Between two spur gears in a robot's wrist, 54 mm apart, runs an idler that passes on the drive of the tool flange. Both neighbours have module 1, 27 teeth and a 20° pressure angle, and lie from 1 to 11 mm above a flat plate; midway between them a fixed 5 mm pin carries a 625 bearing (16 mm outside, 5 wide) from 1.5 to 6.5 mm, and the pin's 9 mm head starts at 8 mm. The idler passes 0.7 N m running and 1.6 N m at the peak, in both directions, at up to 4,460 rpm in grease, and 1,500 are needed a year.

The centre distance of 27 mm on each side fixes module 1 and 27 teeth, so the tip diameter is 29 mm.

At the peak each mesh pushes with 1.6 / 0.0135 = 119 N. On a 7 mm face that bends a tooth to about 50 MPa, which is low, but the teeth run at 6.3 m/s and work on both flanks. The gear is therefore turned and hobbed from 16MnCr5 and case-hardened. Its 7 mm width lies wholly inside the neighbours' 10 mm, so small errors in height cost no contact.

The bore is ground 0.011 mm under 16 mm to grip the bearing's outer ring, and leaves 4.2 mm of metal under the tooth roots. Beyond the bearing it narrows to 13.5 mm. That lip stops the ring on one side and still clears the pin's 9 mm head.

CAD program (CadQuery, mm):

```python
"""Idler gear. Z = 0 is its lower face, 1.5 mm above the plate; the bearing enters from there."""

import math
import cadquery as cq

SEAT = 0.011  # interference of a bearing's tight seat, and play of a ground one that slides
SPUR_MODULE = 1
SPUR_TEETH = 27
BACKLASH = 0.06  # of the module


def polar(r, angle):
    return r * math.cos(angle), r * math.sin(angle)


def half_gap(module, teeth, r):
    """Half the angle between two involute teeth at radius r, in radians."""
    pressure = math.radians(20)
    base = module * teeth / 2 * math.cos(pressure)
    local = math.acos(min(base / r, 1))
    return (math.pi / 2 + BACKLASH) / teeth + math.tan(local) - local - math.tan(pressure) + pressure


def spur_gaps(module, teeth, z0, z1):
    """The gaps of a spur gear; the first lies on +X."""
    pitch = module * teeth / 2
    root, tip = pitch - 1.25 * module, pitch + 1.2 * module
    foot = max(pitch * math.cos(math.radians(20)), root + 0.2 * module)
    left, right = (
        [polar(r, side * half_gap(module, teeth, r)) for r in (root, foot, pitch, tip)]
        for side in (1, -1)
    )
    gap = (
        cq.Workplane("XY", origin=(0, 0, z0))
        .moveTo(*left[0])
        .lineTo(*left[1])
        .threePointArc(left[2], left[3])
        .lineTo(*right[3])
        .threePointArc(right[2], right[1])
        .lineTo(*right[0])
        .close()
        .extrude(z1 - z0)
        .val()
    )
    return cq.Workplane("XY").polarArray(0, 0, 360, teeth).eachpoint(lambda loc: gap.moved(loc))


def tip_diameter(module, teeth):
    return module * (teeth + 2)


HEIGHT = 7
LEAD = 0.3
outside = tip_diameter(SPUR_MODULE, SPUR_TEETH) / 2
seat = (16 - SEAT) / 2
bore = 13.5 / 2

gear = (
    cq.Workplane("XZ")
    .polyline([
        (outside - LEAD, 0),
        (outside, LEAD),
        (outside, HEIGHT - LEAD),
        (outside - LEAD, HEIGHT),
        (bore + LEAD, HEIGHT),
        (bore, HEIGHT - LEAD),
        (bore, 5 + LEAD),
        (bore + LEAD, 5),
        (seat, 5),
        (seat, LEAD),
        (seat + LEAD, 0),
    ])
    .close()
    .revolve(360, (0, 0, 0), (0, 1, 0))
    .cut(spur_gaps(SPUR_MODULE, SPUR_TEETH, 0, HEIGHT))
)

result = gear
```
